This piece closes the front of a robot's hand and carries the front bearing, 35 x 47 x 7 mm, of the shaft that turns the gripper. Take the hand's front face as z = 0 and the shaft as the axis, x up and y to the right: a gear 50 mm across and its 19 mm pinion at (-21.3, 24.5) run from z = 1 to 10, the bearing starts at z = 11, the pinion's end needs a bush of 6 x 8 x 4 mm from there on, and the shaft's 63 mm flange turns at z = 20. The hand is 76 mm high and 82 mm wide with M5 threads at (27, ±29) and (-27, -29), its rear bearing is centred at z = -3.5, the gripper holds 5 kg at z = 197, and 60 are built a year.

The load decides little here. 49 N at 197 mm, with the bearings 18 mm apart, puts 49 × 200.5 / 18 = 546 N on this bearing, which 6061 carries easily. Position matters more: bearing, bush and gear room must agree, so I mill all three from the joint face in one set-up. The screws can't centre the nose on the hand: their 5.5 mm holes alone would let it sit 0.25 mm off, which over 18 mm tilts the shaft by 0.8°, and such ball bearings stand less than 0.2°. So two 4 mm dowels at (0, ±32) centre it, in holes that I ream in the same set-up as the bearing's seat. At 4.03 mm they slide on with 0.015 mm of play each way; with the holes of nose and hand each within 0.01 mm of their own bearing seat, that makes 0.035 mm, or 0.11°. I ask the hand's designer for the matching pair, 8 mm deep and reamed in one set-up with the rear bearing's seat, with 4 x 14 mm dowels pressed in to stand out 6 mm.

- The gear pocket is 11 mm deep: 53 mm round the gear and 22 mm round the pinion, 1.5 mm clear of the teeth.
- The bearing's seat goes 7 mm deeper, to a 1 mm lip with a 41 mm bore that stops the outer ring.
- The block is 19 mm thick, which leaves 1 mm to the turning flange.
- Three M5 heads are sunk 9 mm. A fourth screw would land in the pinion's pocket.
- The two dowel holes are 8 mm deep from the joint face, and leave a wall of 3.5 mm to the gear pocket.
- The outside matches the hand at 76 × 82 mm, with a 3 mm chamfer in front.

The model, in CadQuery:

```python
"""Hand nose. The hand's front face, z = 0 in the brief, lies at z = 104 here."""

from math import acos, cos, degrees, radians, sin
import cadquery as cq


def polar(r, angle, centre=(0, 0)):
    return centre[0] + r * cos(radians(angle)), centre[1] + r * sin(radians(angle))


CENTRE = [(0, 0)]
LEAD_IN = 0.5
PIN_SLIP = 0.03  # the oversize reamer for holes that slide onto a pair of dowels
CLEARANCE = {3: 3.4, 4: 4.5, 5: 5.5, 6: 6.6, 8: 9}
COUNTERBORE = {3: 6.5, 4: 7.8, 5: 9.5, 6: 11, 8: 14}
HAND_HALF = 38
HAND_SIDE = 41
NOSE_END = 123
ROLL_MODULE, ROLL_TEETH, ROLL_MOTOR_ANGLE = 1, (17, 48), 131
ROLL_SPACING = ROLL_MODULE * sum(ROLL_TEETH) / 2
ROLL_MOTOR = polar(ROLL_SPACING, ROLL_MOTOR_ANGLE)
ROLL_BEARING = (35, 47, 7)
ROLL_GEAR = (104, 115)
NOSE_SCREWS = [(27, -29), (27, 29), (-27, -29)]
ROLL_BUSH = (6.04, 8.04, 4)
NOSE_GRIP = 10
NOSE_DOWELS, NOSE_DOWEL_DEPTH = [(0, -32), (0, 32)], 8  # the dowels are pressed into the hand


def gear_pocket(wheel, pinion, r, start, end):
    """Two overlapping discs merged into one, with both inner corners rounded."""
    R1, R2 = wheel / 2, pinion / 2
    d, s1, s2 = ROLL_SPACING, R1 + r, R2 + r
    # directions from each disc's centre to the centres of the corner rounds
    a = degrees(acos((d**2 + s1**2 - s2**2) / (2 * d * s1)))
    b = degrees(acos((d**2 + s2**2 - s1**2) / (2 * d * s2)))
    out, back_in = ROLL_MOTOR_ANGLE, ROLL_MOTOR_ANGLE + 180
    first = polar(R1, out - a)
    return (
        cq.Workplane("XY", origin=(0, 0, start))
        .moveTo(*first)
        .threePointArc(polar(R1, back_in), polar(R1, out + a))
        .tangentArcPoint(polar(R2, back_in - b, ROLL_MOTOR), relative=False)
        .threePointArc(polar(R2, out, ROLL_MOTOR), polar(R2, back_in + b, ROLL_MOTOR))
        .tangentArcPoint(first, relative=False)
        .close()
        .extrude(end - start)
    )


def seat(body, d, spots, mouth, depth):
    """A bored or reamed hole with a lead-in at its mouth."""
    tool = (
        cq.Workplane("XZ")
        .polyline([(0, 0), (d / 2 + LEAD_IN, 0), (d / 2, LEAD_IN), (d / 2, depth), (0, depth)])
        .close()
        .revolve(360, (0, 0), (0, 1))
    )
    for x, y in spots:
        body = body.cut(tool.translate((x, y, mouth)))
    return body


back, floor = ROLL_GEAR
nose = (
    cq.Workplane("XY", origin=(0, 0, back))
    .box(2 * HAND_HALF, 2 * HAND_SIDE, NOSE_END - back, centered=(True, True, False))
    .edges("|Z")
    .fillet(4)
    .faces(">Z")
    .chamfer(3)
)
nose = nose.cut(gear_pocket(53, 22, 2, back, floor))
nose = seat(nose, ROLL_BEARING[1], CENTRE, floor, ROLL_BEARING[2])
nose = seat(nose, 8, [ROLL_MOTOR], floor, ROLL_BUSH[2] + 1)
nose = nose.faces(">Z").workplane(origin=(0, 0, NOSE_END)).hole(41)
nose = (
    nose.faces(">Z")
    .workplane(origin=(0, 0, NOSE_END))
    .pushPoints(NOSE_SCREWS)
    .cboreHole(CLEARANCE[5], COUNTERBORE[5], NOSE_END - back - NOSE_GRIP)
)
nose = seat(nose, 4 + PIN_SLIP, NOSE_DOWELS, back, NOSE_DOWEL_DEPTH)

result = nose
```
